- Holds a rigid saddle on the fingertip of the middle or ring finger while a tape pushes the saddle with up to 38 N.
- Heights run from the finger's axis. The finger is 15 mm thick.
- The saddle is 9.6 mm wide; its back is at 16.7 mm, with shoulders of 1.5 mm radius.
- On the middle of the back stands a stud with a 2.5 mm neck and a 4 mm head. On the side away from the thumb, at 12.1 mm, is a hook with a 2.5 mm neck. Both have roots 3.3 mm across and take a layer of 1.5 mm.
- Between the saddle's wings there is 7.4 mm of width.
- It must suit fingertips up to 4 mm thinner or 3 mm thicker.
- A helper must free it in a moment, without tools.
- Two a hand: 80 a year.

The band must hardly stretch, or the saddle slips under the tape's push. I use cast polyurethane of Shore 95 A, 1.5 mm thick, laser-cut flat; it takes its shape round the finger.

It is 7 mm wide, to pass between the wings. If one leg carried all 38 N, the full section would see 38 / 10.5 = 3.6 MPa, and the section at a hole 38 / 5.55 = 6.8 MPa.

One hole, 4 mm from the end, stays buttoned on the stud. The band runs over the shoulder, under the finger and up to the hook, where the tail has six holes at a pitch of 5 mm. Three draw it up to 15 mm tighter, which is 4.8 mm on the finger's thickness, and two let it out by 10 mm, or 3.2 mm. Pulling the tail off the hook frees the finger. The thickest fingertips need the last hole. With 4 mm of strip past it, as at the stud's end, the tail would stand largely behind the hook's head, too short to grip, so the strip runs 14 mm past it.

The holes are 3.3 mm, to seat on the roots. The strip is about 88 mm long, with corners of 3 mm radius that leave no sharp points at the skin.

The model, in FreeCAD:

```python
"""Tip band."""

import math
import FreeCAD as App
import Part
from FreeCAD import Vector

SADDLE_HALF = 4.8
SHOULDER_R = 1.5
BAND_SEAT = 16.7
HOOK_DROP = 4.6
FINGER_R = 7.5
WIDTH = 7
LOOSER, TIGHTER = 2, 3  # spare holes each way
TIP_TAIL_END = 14  # from the last hole to the tail's end, so that a helper can grip it on the thickest fingertip too
BAND_T = 1.5
BAND_KINK = 1.5
BAND_GRIP = 0.15  # a band is this much tighter than the limb
STUD_HOLE, STUD_PITCH, STUD_END, STUD_RISE = 3.3, 5, 4, 2.6
CORNER = 3
SAG = 0.6


def turned(degrees):
    return complex(math.cos(math.radians(degrees)), math.sin(math.radians(degrees)))


def heading(arrow):
    return math.degrees(math.atan2(arrow.imag, arrow.real))


def flank(radius, centre, turn):
    """A taut band leaves a limb for a bend about this centre: how far it leans in, and its straight length.
    The bend's radius, to the band's inner face, is negative where it curves the other way."""
    reach = radius - BAND_GRIP - turn
    return heading(centre) - math.degrees(math.acos(reach / abs(centre))), math.sqrt(abs(centre) ** 2 - reach ** 2)


# From the stud on the saddle's back, over its shoulder, round the finger and up past the hook on the far side.
# It draws 15 tighter, which is 5 across the finger, and each spare hole lets it out by 5.
flat_top = SADDLE_HALF - SHOULDER_R
kink = BAND_KINK + BAND_T
near, down = flank(FINGER_R, complex(flat_top, BAND_SEAT - SHOULDER_R), SHOULDER_R)
far, up = flank(FINGER_R, complex(SADDLE_HALF + kink, BAND_SEAT - HOOK_DROP - STUD_RISE), -kink)
free = LOOSER * STUD_PITCH + TIP_TAIL_END

# The middle line runs through straights (a length) and bends (inside radius, angle to the left).
steps = [
    STUD_END + flat_top,
    (SHOULDER_R, 90 - near),
    down,
    (FINGER_R - BAND_GRIP, 180 + near + far),
    up,
    (BAND_KINK, -far),
    STUD_RISE + free,
]

stations = [(complex(STUD_END, BAND_SEAT + BAND_T / 2), turned(180), 0.0)]  # point, direction and flat length before each step
for step in steps:
    point, way, flat = stations[-1]
    if isinstance(step, tuple):
        radius = math.copysign(step[0] + BAND_T / 2, step[1])
        swing = turned(step[1])
        stations.append((point + 1j * way * radius * (1 - swing), way * swing, flat + radius * math.radians(step[1])))
    else:
        stations.append((point + way * step, way, flat + step))
length = stations[-1][2]


def along(flat):
    """Point and direction of the middle line at this flat length."""
    k = max(n for n, station in enumerate(stations[:-1]) if station[2] <= flat)
    (point, way, start), step = stations[k], steps[k]
    if not isinstance(step, tuple):
        return point + way * (flat - start), way
    radius = math.copysign(step[0] + BAND_T / 2, step[1])
    swing = turned(math.degrees((flat - start) / radius))
    return point + 1j * way * radius * (1 - swing), way * swing


def face(flat, hand, x=-WIDTH / 2):
    point, way = along(flat)
    point += hand * 1j * way * BAND_T / 2
    return Vector(x, point.real, point.imag)


def side(k, hand):
    """One face of a step, as an edge of the profile."""
    start, end = stations[k][2], stations[k + 1][2]
    if isinstance(steps[k], tuple):
        return Part.Arc(face(start, hand), face((start + end) / 2, hand), face(end, hand)).toShape()
    return Part.LineSegment(face(start, hand), face(end, hand)).toShape()


profile = [side(k, 1) for k in range(len(steps))]
profile.append(Part.LineSegment(face(length, 1), face(length, -1)).toShape())
profile += [side(k, -1) for k in reversed(range(len(steps)))]
profile.append(Part.LineSegment(face(0, -1), face(0, 1)).toShape())
band = Part.Face(Part.Wire(profile)).extrude(Vector(WIDTH, 0, 0))

# The edges through the sheet at both ends
corners = [face(flat, 0, x) for flat in (0, length) for x in (-WIDTH / 2, WIDTH / 2)]
band = band.makeFillet(CORNER, [e for e in band.Edges if any(e.CenterOfMass.distanceToPoint(p) < 0.01 for p in corners)])

holes = [STUD_END] + [stations[6][2] + STUD_RISE + k * STUD_PITCH for k in range(-TIGHTER, LOOSER + 1)]
reach = BAND_T / 2 + SAG
bores = []
for flat in holes:
    way = along(flat)[1]
    normal = Vector(0, -way.imag, way.real)
    bores.append(Part.makeCylinder(STUD_HOLE / 2, 2 * reach, face(flat, 0, 0) - normal * reach, normal))

result = band.cut(bores)
Part.show(result)
```
